After a motor is changed, a fitter sets the robot's joint back to zero by eye. A small engraved scale sits on one side of the joint; this part, on the other side, shows where zero is.

- It is held by two M4 threads, 10 mm apart, on a flat face, or on one joint along a round boss of 334 mm diameter. The thread nearer the scale is the datum.
- On two joints the scale faces the part head-on, with its surface 43 mm from the datum. They must never touch.
- On a third joint the scale stands upright above the part, with its surface 35 mm from the datum. The mark must show in front of it.
- The scale's lines are 0.2 mm wide and 2 mm apart.
- It gets wiped with oily rags and must stay readable for the robot's life.
- One design for all three joints: 2,400 a year.

One length has to serve two situations: short of 43 mm where the scale faces it, and past 35 mm where the scale stands above. A tip 40 mm from the datum leaves 3 mm of air in the first case and shows 5 mm in the second.

The body is a strip 12 mm wide that tapers over its last 16 mm to a blunt tip of 0.8 mm. That is well under the 2 mm between lines, so the eye can centre it on one, and it is less easily bent or snagged than a needle point.

I use 1 mm stainless 304, because paint would wear off under the rags and thicken the tip. The laser cuts the outline and both 4.5 mm holes together, which keeps the tip in line with the holes. The screws alone don't hold that line: each has 0.25 mm of play to every side, and with the holes only 10 mm apart the tip can swing 2.25 mm either way, more than the 2 mm between lines. So the tip is set on the scale's zero line with the joint at its measured zero, before the screws are tightened, and again whenever they have been loosened. Tumbling takes the sharpness off for the hand that wipes it.

CAD program (CadQuery, mm):

```python
"""Pointer."""

import cadquery as cq

CLEARANCE = {4: 4.5, 5: 5.5, 6: 6.6, 8: 9, 10: 11, 12: 13.5, 16: 17.5}
SCALE_THICK = 1
POINTER_REACH = 40
POINTER_SCREW = 4
POINTER_SCREWS = [(-10, 0), (0, 0)]

reach = POINTER_REACH

result = (
    cq.Workplane("XY")
    .polyline([(-16, -6), (reach - 16, -6), (reach, -0.4), (reach, 0.4), (reach - 16, 6), (-16, 6)])
    .close()
    .extrude(SCALE_THICK)
    .edges("|Z and <X")
    .fillet(2)
    .cut(
        cq.Workplane("XY")
        .pushPoints(POINTER_SCREWS)
        .circle(CLEARANCE[POINTER_SCREW] / 2)
        .extrude(SCALE_THICK)
    )
)
```
